- Housing for a lathe's spindle, gears and 3 litres of splash oil.
- Datum: spindle axis, y to the rear, z up; x from the left end.
- Bed: flats at z = -179; 90° vees, 10 high, at y = -76 and 45. The rear one is the reference. M10 threads at x = 60 and 228, y = -44 and 72.
- Spindle bearings: 140 × 28.25 flush with the right end; 125 outside, seated at x = 24.
- Shafts in 47 mm bearings at (y, z) = (115.6, -10.1), (108.1, -95.8), (-67.9, -67.9); a 20 mm stud at (11.3, -79.2).
- Largest gears over their tips: 196 on the spindle, 140 on the first shaft, 104 on the second.
- Three 12 mm selector shafts through the front at (x, z) = (76, 43), (169, 43), (76, -66).
- A flat lid above.
- Bearing covers on the ends, by four M6 screws each, on circles of 184 (right) and 144 (left).
- Electrical cabinet behind, by M8 screws at x = 40 and 245, z = -38 and 87. Fascia in front, by M4 screws at x = 20 and 265, z = 92.
- On the left end, at (y, z): the brake's M10 bolt (173.2, -71.2) and the end cover's M10 post (-168, -53). On the right end: the chuck guard's switch, by M4 screws at (79.8, -141.3) and (96.6, -130.4).
- A 10 mm bar for the shifting forks, from end to end at (y, z) = (-90, 82).
- Room: 300 long, 210 to front and rear.
- Loads: 2.7 kN on the front bearing, 1.2 kN on the rear, 180 N m.
- 300 a year.

Bearings must stay in line under a cutting load, and the box must hold oil. GJL-300 iron, sand cast round a core, gives a stiff, damped box, and 300 a year repays the pattern.

The casting is 285 mm long and 396 deep. Its plain walls are 10 to 16 mm. Where the bearings sit, pads thicken the ends to 28 mm on the left and 33 on the right, so iron goes where the loads are. All shaft bores are machined in line on the portal mill.

The 20 mm floor stands on the bed's flats and rear vee. The front vee's groove is cut 1 mm clear, so the two vees can't fight. The rear vee and the flats beside it still can: both set the height, and an error of 0.02 mm in the groove lifts the sole off the flats or leaves the vee loose. So the sole is scraped to its own bed until both bear. Four M10 bolts go down through the floor from inside. Their holes open under the oil, and the cabinet's four M8 threads, 16 mm deep, break through the 10 mm rear wall. With dry screws the box would leak at all eight, so these screws are set in liquid gasket. The fork bar's bore opens the room at both ends, so the bar is set in retaining compound. Along the selector shafts, splashed oil would creep out of plain bores. So each bore has a recess in front, 18 mm wide and 3.5 deep, for a 12 × 18 × 3 lip ring.

The rim stands 106 mm above the axis, 8 above the largest gear, so a flat lid closes it. The floor clears the lowest by 11, which leaves depth for oil. A plain rear wall would clear the first shaft's gear by only 2.4 mm, but a cored wall can lie 2 to 3 mm out of place, so the gear could rub on it. So the core is built out 2 mm behind that gear, from x = 160 to 190 and z = -45 to 25. That leaves 8 mm of wall and a gap of 4.4, of which 1.4 remains when the wall lies 3 mm out.

The part in build123d (millimetres):

```python
"""Headstock.

y and z count from the spindle's axis, but x starts 90 to the left of the casting, whose left end is at x = 90.
Heights that are given from the floor are brought down by AXIS_Z where they are used.
"""

import math
from functools import cache
from build123d import *

PLANES = {"X": Plane.YZ, "Y": Plane.XZ, "Z": Plane.XY}
WAYS = {"+X": (1, 0, 0), "-X": (-1, 0, 0), "+Y": (0, 1, 0), "-Y": (0, -1, 0), "+Z": (0, 0, 1), "-Z": (0, 0, -1)}
ORIGIN = (0, 0)


def along(way, x, y, z, turn=0):
    """A place whose z axis points this way, turned about it."""
    return Plane((x, y, z), WAYS["+Y" if way[1] == "X" else "+X"], WAYS[way]).location * Rot(0, 0, turn)


def polar(r, angle, centre=(0, 0)):
    return centre[0] + r * math.cos(math.radians(angle)), centre[1] + r * math.sin(math.radians(angle))


def bearing_of(a, b):
    """The angle at which b lies, seen from a."""
    return math.degrees(math.atan2(b[1] - a[1], b[0] - a[0]))


def apex(a, ra, b, rb):
    """The point at ra from a and rb from b, to the left of the line from a to b."""
    d = math.dist(a, b)
    return polar(ra, bearing_of(a, b) + math.degrees(math.acos((ra * ra + d * d - rb * rb) / (2 * ra * d))), a)


def grid(us, vs):
    return [(u, v) for u in us for v in vs]


def shifted(points, du, dv=0):
    return [(u + du, v + dv, *rest) for u, v, *rest in points]


END_PLAY = 0.2
CLEAR = {4: 4.5, 5: 5.5, 6: 6.6, 8: 9, 10: 11, 12: 13.5}
AXIS_Z, CENTRE_HEIGHT = 1148, 179
BED_X0 = 90
BED_HALF = 93.5
FRONT_VEE = -76
REAR_VEE = 45
VEE_HALF = 12
PED_T = 4
PEDAL_AT = (60, 90)
HEAD_X0, HEAD_X1, HEAD_FRONT, HEAD_BACK, HEAD_RIM, HEAD_SKIRT = BED_X0, 375, -198, 198, 106, -192
ROOM_X0, ROOM_X1, ROOM_FRONT, ROOM_BACK, ROOM_FLOOR, PAD_X0, PAD_X1, BOSS_Y = 103, 359, -186, 188, -159, 118, 340, -126
GEAR_RECESS, RECESS_DEEP = (250, 280, -45, 25), 2  # in the rear wall, behind the first shaft's largest gear
HEAD_BOLTS, LID_SCREWS, FASCIA_SCREWS = grid((150, 318), (-44, 72)), grid((97, 367), (-180, 0, 180)), grid((110, 355), (790, 1240))
HEAD_DRAIN = (-165, -148)
HEAD_GLASS = (-135, -128)
HEAD_M = 2
SPEED_PAIRS = {21: 65, 30: 56, 40: 46, 50: 36}  # with the belts and the two ranges: 70 to 2030 rpm
HIGH_PAIR = (68, 48)
TAKEOFF_T = 48
IDLER_T = 32
LAY, REVERSE = polar(HEAD_M * sum(HIGH_PAIR) / 2, -5), polar(HEAD_M * TAKEOFF_T, 225)
INPUT = polar(HEAD_M * (21 + SPEED_PAIRS[21]) / 2, -95, LAY)
IDLER = apex((0, 0), HEAD_M * (TAKEOFF_T + IDLER_T) / 2, REVERSE, HEAD_M * (TAKEOFF_T + IDLER_T) / 2)
SPINDLE_AXIS, LAY_AXIS, INPUT_AXIS, REVERSE_AXIS, IDLER_AXIS = shifted([(0, 0), LAY, INPUT, REVERSE, IDLER], 0, AXIS_Z)
REVERSE_SEATS = (PAD_X0 - 14, 216)
FRONT_BEARING, REAR_BEARING, REAR_SEAT = (80, 140, 28.25, 22), (70, 125, 26.25, 21), 114  # 30216 and 30214: bore, outside, width, cup
FRONT_SEAT = HEAD_X1 - FRONT_BEARING[2]
FRONT_DRAIN, REAR_DRAIN, DRAIN_WAY = 76, 68, 260  # where the oil that the covers catch runs back
PLUG_LONG, PLUG_HEAD, PLUG_HEAD_T = PAD_X0 - 14 - HEAD_X0, 50, 3
RIGHT_PLUG_X = PAD_X1 + 14 + END_PLAY
FRONT_COVER_SCREWS, REAR_COVER_SCREWS = [polar(92, 20 + 90 * k) for k in range(4)], [polar(72, 65 + 90 * k) for k in range(4)]
KNOBS = {"speed": (166, 1191), "range": (259, 1191), "reverse": (166, 1082), "doubler": (143, 895), "divider": (239, 895), "output": (331, 895), "series": (157, 793)}
HEAD_KNOBS = list(KNOBS)[:3]
SELECTOR_SEAL_D, SELECTOR_SEAL_DEEP = 18, 3.5  # for a lip ring 12 x 18 x 3 round each selector shaft
FORK_BAR = (-90, 82)
BRAKE_PIVOT = polar(72, 20, INPUT_AXIS)
ANCHOR_THROW = 2.5
BRAKE_BOLT = (BRAKE_PIVOT[0] - ANCHOR_THROW, BRAKE_PIVOT[1])
COVER_POSTS = [(-168, 1095), (54, 800)]
GUARD_RIM = 126
GUARD_SWITCH_WAY = -57
CABINET_SCREWS = grid((130, 335), (1110, 1235))
LIMIT_SCREWS = grid((-10, 10), [-36])
PEDAL_CAM_R = 38
LIMIT_SWITCHES = {"pedal": along("+X", PED_T, PEDAL_AT[0] + PEDAL_CAM_R, PEDAL_AT[1], 180),
                  "chuck guard": along("+X", HEAD_X1, *polar(GUARD_RIM, GUARD_SWITCH_WAY, SPINDLE_AXIS), GUARD_SWITCH_WAY + 90)}


def rect(u0, u1, v0, v1, r=0):
    return [(u0, v0, r), (u1, v0, r), (u1, v1, r), (u0, v1, r)]


def disc(d, at=ORIGIN):
    return Face(Wire.make_circle(d / 2, Plane((*at, 0))))


def bordered(*edges):
    """A face inside lines (two points each) and arcs (three)."""
    return Face(Wire([Edge.make_line(*e) if len(e) == 2 else Edge.make_three_point_arc(*e) for e in edges if math.dist(e[0], e[-1]) > 1e-6]))


def face_of(outline):
    if isinstance(outline, Face):
        return outline
    corners = []
    for before, point, after in zip(outline[-1:] + outline[:-1], outline, outline[1:] + outline[:1]):
        here, r = Vector(*point[:2]), sum(point[2:])
        a, b = (Vector(*before[:2]) - here).normalized(), (Vector(*after[:2]) - here).normalized()
        half = math.radians(a.get_angle(b)) / 2
        arc = [a * (r / math.tan(half)), (a + b).normalized() * (r / math.sin(half) - r), b * (r / math.tan(half))] if r else [Vector()]
        corners.append([tuple(here + v)[:2] for v in arc])
    return bordered(*[edge for this, then in zip(corners, corners[1:] + corners[:1]) for edge in (this, (this[-1], then[0]))])


def prism(axis, outline, a, b, mode=Mode.ADD, at=(ORIGIN,)):
    """Extrudes an outline, or copies of it, from a to b along an axis."""
    plane, sense = PLANES[axis], -1 if axis == "Y" else 1
    with BuildSketch(plane.offset(sense * a)) as sketch:
        with Locations(*at):
            add(face_of(outline))
    extrude(sketch.sketch, amount=abs(b - a), dir=plane.z_dir * math.copysign(1, sense * (b - a)), mode=mode)


def cut(axis, outline, a, b, at=(ORIGIN,)):
    prism(axis, outline, a, b, Mode.SUBTRACT, at)


def holes(axis, d, points, a, b):
    cut(axis, disc(d), a, b, points)


def vee(y, play=0):
    """The groove that sits on a way: its mouth's two corners, and its apex."""
    half = VEE_HALF + play + 1
    return [(y - half, -1), (y + half, -1), (y, VEE_HALF + play)]


@cache
def headstock_room(over=0):
    """The cored inside, less the pads and bosses that carry the shafts."""
    low = ROOM_FLOOR - 10
    with BuildPart() as room:
        prism("Z", rect(ROOM_X0, ROOM_X1, ROOM_FRONT, ROOM_BACK, 8), ROOM_FLOOR, HEAD_RIM + over)
        fillet(room.edges().group_by(Axis.Z)[0], 4)
        prism("Y", rect(*GEAR_RECESS, 8), ROOM_BACK - 1, ROOM_BACK + RECESS_DEEP)
        cut("X", [(-104, low), (-104, -40), (-76, 26, 20), (-76, 48, 20), (-45, 84, 20), (50, 84, 20), (HEAD_BACK, 20), (HEAD_BACK, low)], HEAD_X0, PAD_X0)
        cut("X", [(-104, low), (-104, HEAD_RIM + 10), (70, HEAD_RIM + 10), (HEAD_BACK, 10), (HEAD_BACK, low)], PAD_X1 + 2, HEAD_X1)
        cut("X", rect(REVERSE[0] - 33, REVERSE[0] + 33, low - 30, REVERSE[1] + 33, 33), REVERSE_SEATS[1] - 2, REVERSE_SEATS[1] + 16)
        holes("X", 26, shifted(COVER_POSTS[:1], 0, -AXIS_Z), HEAD_X0, PAD_X0 - 3)
        holes("Y", 28, shifted([KNOBS[name] for name in HEAD_KNOBS], 0, -AXIS_Z), HEAD_FRONT, BOSS_Y)
    return room.part


def limit_screws(name):
    return [tuple((LIMIT_SWITCHES[name] * Pos(*at)).position)[1:] for at in LIMIT_SCREWS]


with BuildPart() as piece:
    prism("Z", rect(HEAD_X0, HEAD_X1, HEAD_FRONT, HEAD_BACK, 3), HEAD_SKIRT, HEAD_RIM)
    cut("X", rect(-BED_HALF - 2, HEAD_BACK, HEAD_SKIRT, -CENTRE_HEIGHT), HEAD_X0, HEAD_X1)
    for y, play in ((FRONT_VEE, 1), (REAR_VEE, 0)):  # the sole is scraped to its bed until the rear vee and the flats both bear
        cut("X", shifted(vee(y, play), 0, -CENTRE_HEIGHT), HEAD_X0, HEAD_X1)
    add(headstock_room(), mode=Mode.SUBTRACT)
    for (_, d, _, _), face, seat, pad in ((FRONT_BEARING, HEAD_X1, FRONT_SEAT, PAD_X1), (REAR_BEARING, HEAD_X0, REAR_SEAT, PAD_X0)):
        holes("X", d, [ORIGIN], face, seat)
        holes("X", d - 10, [ORIGIN], seat, pad)
    holes("X", 47, [LAY, INPUT], HEAD_X0, HEAD_X1)
    holes("X", 47, [REVERSE], HEAD_X0, REVERSE_SEATS[1] + 20)
    holes("X", PLUG_HEAD + 1, [LAY, INPUT, REVERSE], HEAD_X0, HEAD_X0 + PLUG_HEAD_T)
    holes("X", PLUG_HEAD + 1, [LAY, INPUT], RIGHT_PLUG_X + PLUG_LONG - PLUG_HEAD_T, HEAD_X1)
    holes("X", 7, [polar(FRONT_DRAIN, DRAIN_WAY)], PAD_X1, HEAD_X1)
    holes("X", 7, [polar(REAR_DRAIN, DRAIN_WAY)], HEAD_X0, PAD_X0)
    holes("X", 20, [IDLER], HEAD_X0, PAD_X0)
    holes("X", 10, [FORK_BAR], HEAD_X0, HEAD_X1)
    holes("Y", 12, shifted([KNOBS[name] for name in HEAD_KNOBS], 0, -AXIS_Z), HEAD_FRONT, BOSS_Y)
    holes("Y", SELECTOR_SEAL_D, shifted([KNOBS[name] for name in HEAD_KNOBS], 0, -AXIS_Z), HEAD_FRONT, HEAD_FRONT + SELECTOR_SEAL_DEEP)
    holes("X", 6, FRONT_COVER_SCREWS, HEAD_X1 - 26, HEAD_X1)
    holes("X", 6, REAR_COVER_SCREWS, HEAD_X0, HEAD_X0 + 16)
    holes("X", 10, shifted([BRAKE_BOLT], 0, -AXIS_Z), HEAD_X0, HEAD_X0 + 19)
    holes("X", 10, shifted(COVER_POSTS[:1], 0, -AXIS_Z), HEAD_X0, HEAD_X0 + 19)
    holes("X", 12, [HEAD_DRAIN], HEAD_X0, ROOM_X0 + 1)
    holes("X", 16, [HEAD_GLASS], ROOM_X1 - 1, HEAD_X1)
    holes("Y", 4, shifted(FASCIA_SCREWS[1::2], 0, -AXIS_Z), HEAD_FRONT, HEAD_FRONT + 9)
    holes("Z", 6, LID_SCREWS, HEAD_RIM - 14, HEAD_RIM)
    holes("Z", 26, HEAD_BOLTS, ROOM_FLOOR - 2, ROOM_FLOOR + 1)
    holes("Z", CLEAR[10], HEAD_BOLTS, -CENTRE_HEIGHT, ROOM_FLOOR)
    holes("Y", 8, shifted(CABINET_SCREWS, 0, -AXIS_Z), HEAD_BACK - 16, HEAD_BACK)  # through the wall: these screws and the bed's bolts are set in liquid gasket
    holes("X", 4, shifted(limit_screws("chuck guard"), 0, -AXIS_Z), HEAD_X1 - 10, HEAD_X1)

result = piece.part
```
